- This piece brings a relay's 5 A, 250 V AC load current from the socket to a flexible lead that feeds a moving contact.
- Datum: the socket face, heights upward.
- Below it, the socket accepts a flat pin 0.5 x 2.2 mm, 5 to 6 mm long. Wire of 0.8 mm may be soldered there instead.
- The plastic floor of the base lies between 1.8 and 5.5 mm, with a slot 0.5 x 2.38 mm. Fitting is from above.
- The lead has 0.5 mm² of fine strands and is 1.4 mm across its sleeve. It is soldered on above the floor, and turns away toward the cover's top.
- Directly over this piece, a taped coil begins 12.6 mm high.
- Plugging and unplugging load the pin with about 6 N each way.
- Two per relay: 1,000,000 a year.

A lead, not a contact, ends here, so the part above the floor need only be a solder tag. It stops at 8.2 mm, giving 2.7 mm of tag and leaving over 4 mm to the coil for the lead to turn. A 1.0 mm hole at 7.1 mm lets solder run through and lock on both faces.

The blank is flat brass C260, 0.5 mm thick to suit the socket, stamped in a progressive die and silver plated. The pin is 5.1 mm long with a solder slot of 0.9 x 2.8 mm.

Its 2.4 mm tang is a light press fit in the slot. The 2.8 mm tag forms shoulders that rest on the floor and resist unplugging. A lug 0.3 mm high, raised under the floor once the terminal is in, resists plugging in.

CAD program (FreeCAD, mm):

```python
"""Common terminal."""

import FreeCAD as App
import Part
from FreeCAD import Vector

PIN_T = 0.5
PIN_W = 2.2
SHORT_PIN = 5.1
EYE_L, EYE_W, EYE_FROM_TIP = 2.8, 0.9, 2.4  # solder slot in each pin
TANG_W = 2.4
STAKE_L, STAKE_W, STAKE_H = 0.4, 1.6, 0.3
TAG_END = 8.2
TAG_W, TAG_HOLE_X, TAG_HOLE_D = 2.8, 7.1, 1.0
FLANGE_X = 1.8
BASE_TOP = 5.5


def both_sides(half):
    """Corners (x, y) of an outline that is symmetric about x, from those above it."""
    return [(x, -y) for x, y in half] + half[::-1]


def terminal_outline(pin, stake_x):
    """Pin, tang and shoulder, then a solder tag."""
    return both_sides([
        (-pin, PIN_W / 2),
        (stake_x, PIN_W / 2),
        (stake_x + 0.5, TANG_W / 2),
        (BASE_TOP, TANG_W / 2),
        (BASE_TOP, TAG_W / 2),
        (TAG_END, TAG_W / 2),
    ])


def upright_edges(shape, x):
    """Edges along z that stand at the given x."""
    return [
        e for e in shape.Edges
        if e.BoundBox.ZLength > PIN_T / 2
        and all(abs(v.X - x) < 1e-6 for v in e.Vertexes)
        and e.BoundBox.YLength < 1e-3
    ]


def make_slot(x, length, width, z, height):
    """Round-ended slot along x, centred on (x, 0)."""
    r = width / 2
    x1, x2 = x - length / 2 + r, x + length / 2 - r
    edges = [
        Part.LineSegment(Vector(x1, -r, z), Vector(x2, -r, z)).toShape(),
        Part.Arc(Vector(x2, -r, z), Vector(x2 + r, 0, z), Vector(x2, r, z)).toShape(),
        Part.LineSegment(Vector(x2, r, z), Vector(x1, r, z)).toShape(),
        Part.Arc(Vector(x1, r, z), Vector(x1 - r, 0, z), Vector(x1, -r, z)).toShape(),
    ]
    return Part.Face(Part.Wire(edges)).extrude(Vector(0, 0, height))


def make_terminal(pin, stake_x, staked):
    points = [Vector(x, y, -PIN_T / 2) for x, y in terminal_outline(pin, stake_x)]
    outline = Part.makePolygon(points + points[:1])
    terminal = Part.Face(outline).extrude(Vector(0, 0, PIN_T))
    terminal = terminal.makeFillet(0.7, upright_edges(terminal, -pin))
    terminal = terminal.makeFillet(0.8, upright_edges(terminal, TAG_END))

    eye = make_slot(EYE_FROM_TIP - pin, EYE_L, EYE_W, -PIN_T, 2 * PIN_T)
    tag_hole = Part.makeCylinder(TAG_HOLE_D / 2, 2 * PIN_T, Vector(TAG_HOLE_X, 0, -PIN_T))

    corners = [(-pin, PIN_T / 2 - 0.12), (0.7 - pin, PIN_T / 2), (-pin, PIN_T / 2)]
    points = [Vector(x, -PIN_W, z) for x, z in corners]
    bevel = Part.Face(Part.makePolygon(points + points[:1])).extrude(Vector(0, 2 * PIN_W, 0))

    terminal = terminal.cut(eye).cut(tag_hole).cut(bevel)
    terminal = terminal.cut(bevel.mirror(Vector(0, 0, 0), Vector(0, 0, 1)))
    if staked:  # lug raised against the base after fitting
        lug = Part.makeBox(
            STAKE_L, STAKE_W, STAKE_H, Vector(stake_x - STAKE_L, -STAKE_W / 2, PIN_T / 2)
        )
        terminal = terminal.fuse(lug)
    return terminal


COMMON_TERMINAL = (SHORT_PIN, FLANGE_X)
staked = True

result = make_terminal(*COMMON_TERMINAL, staked)
Part.show(result)
```
